- Closes the front of a gear case, clamps a bearing pair and holds a dust wiper.
- Datum: the gear case's front face; positive is forward, out of the case.
- Bearings: outer rings 136 mm, in a bore open to the front, first face at -2 mm. The pair may be up to 0.5 mm narrower than nominal, and must still be clamped.
- Case: 160 mm wide, six M4 threads at radius 73.5, every 60 degrees.
- A ring of 130 mm turns inside the cover.
- Wiper: bought, 130 x 135 x 3.6, centred at +6 mm, lips on the ring.
- Wood dust and splashes outside, gear grease inside.
- 400 needed each year.

The cover must press on the bearings before it meets the case. A spigot of just under 136 mm reaches in to the outer ring, and the flange behind it stops 0.6 mm short of the case. A pair that is 0.5 mm narrow is therefore still clamped.

Everything is round, so I turn it from aluminium tube and anodise it against the dust. The bore is 131 mm, 0.5 mm clear of the turning ring all round. A 4 mm wide groove in it, 135 mm across, holds the wiper.

The flange is 158 mm across, just inside the case's outline, and 10.4 mm thick. Counterbores 4.5 mm deep sink the M4 heads below the front face and leave 5.9 mm under them. Between counterbore and wiper groove 2 mm of wall remains.

The model, in CadQuery:

```python
"""Bearing cover.

z = 0 is the cover's front face, 11 mm ahead of the gear case's front face, and z grows into the case.
The _Z stations grow the same way, with the case's front face at 40.
"""

from math import cos, radians, sin
import cadquery as cq


def polar(r, *angles):
    return [(r * cos(radians(a)), r * sin(radians(a))) for a in angles]


CLEAR = {3: 3.4, 4: 4.5, 5: 5.5, 6: 6.6, 8: 9}
COUNTERBORE = {3: 6, 4: 8, 5: 10, 6: 11, 8: 15}
SIX = range(0, 360, 60)
FIT = 0.04
NIP = 0.6  # gap under a cover that clamps a pair of bearings, each of which may be 0.25 narrow
SIDE = 160
THIN_OD = 136
WIPER = 2.5
GEAR_CASE_Z = 40
THIN_Z = 42
THIN_SHOULDER = 131
COVER_Z = 29
COVER_SINK = 4.5
COVER_SCREWS = polar(73.5, *SIX)
RING_D = 130
RING_SEAL_Z = 34


def groove(d, z, width):
    return cq.Workplane("XY", origin=(0, 0, z - width / 2)).circle(d / 2).extrude(width)


face, length = GEAR_CASE_Z - NIP - COVER_Z, THIN_Z - COVER_Z
cover = (
    cq.Workplane("XY")
    .circle((SIDE - 2) / 2)
    .extrude(face)
    .faces(">Z")
    .workplane(origin=(0, 0, 0))
    .circle((THIN_OD - FIT) / 2)
    .extrude(length - face)
    .faces(">Z")
    .edges()
    .chamfer(0.4)
    .faces(">Z")
    .workplane(origin=(0, 0, 0))
    .hole(THIN_SHOULDER)
    .cut(groove(RING_D + 2 * WIPER, RING_SEAL_Z - COVER_Z, 4))
    .faces("<Z")
    .workplane(origin=(0, 0, 0))
    .pushPoints(COVER_SCREWS)
    .cboreHole(CLEAR[4], COUNTERBORE[4], COVER_SINK)
)

result = cover
```
